On the back of a nail clipper, a swinging guard must keep the same light friction however hard the pivot nut is tightened. Your part makes that so.

It sits on an M5 screw, between the flat back of a steel blade and the nut (8 across flats). The nut is tightened to about 3 N m and must lock solidly against the blade through this part.

The guard turns on it: sheet 1.21 thick, with an 8.2 hole. Behind the guard goes a wave washer, 13 outside and 8.4 bore, free height 1.1. It has to be held at 0.7, where it gives 40 N.

Nothing here is seen, but it gets damp. Yearly need: 200,000.

The nut's force and the washer's force need separate paths. A sleeve carries the first straight to the blade, and a flange on it holds the washer.

The sleeve is 8 mm in diameter and 1.91 mm long, the guard's 1.21 plus the washer's 0.7. The washer gains about 100 N per millimetre, so an error of 0.1 mm in that length changes the washer's force by 10 N. It is the one size to hold closely.

The bore is 5.3 mm, to pass the M5 thread. Tightening gives about 3,000 / (0.2 x 5) = 3,000 N on 28 mm², or 106 MPa, which cold-worked low-carbon steel carries.

The flange is 14 mm across, to back the whole washer, and 1.2 mm thick. With no undercut, the piece can be cold headed from C10C and pierced in one run, then nickel plated against the damp.

The part in CadQuery (millimetres):

```python
"""Guard bush."""

import cadquery as cq

GUARD_T = 1.21
GUARD_HUB = 14
GUARD_WAVE = (13, 8.4, 0.7)  # outside, bore and fitted height of the wave washer
BUSH_D, BUSH_L, BUSH_BORE, FLANGE_T = 8, GUARD_T + GUARD_WAVE[2], 5.3, 1.2

bush = (
    cq.Workplane("XY")
    .circle(BUSH_D / 2)
    .extrude(BUSH_L)
    .faces("<Z")
    .workplane()
    .circle(GUARD_HUB / 2)
    .extrude(FLANGE_T)
    .faces("<Z")
    .edges()
    .fillet(FLANGE_T / 3)
    .faces("<Z")
    .workplane()
    .hole(BUSH_BORE)
)

result = bush
```
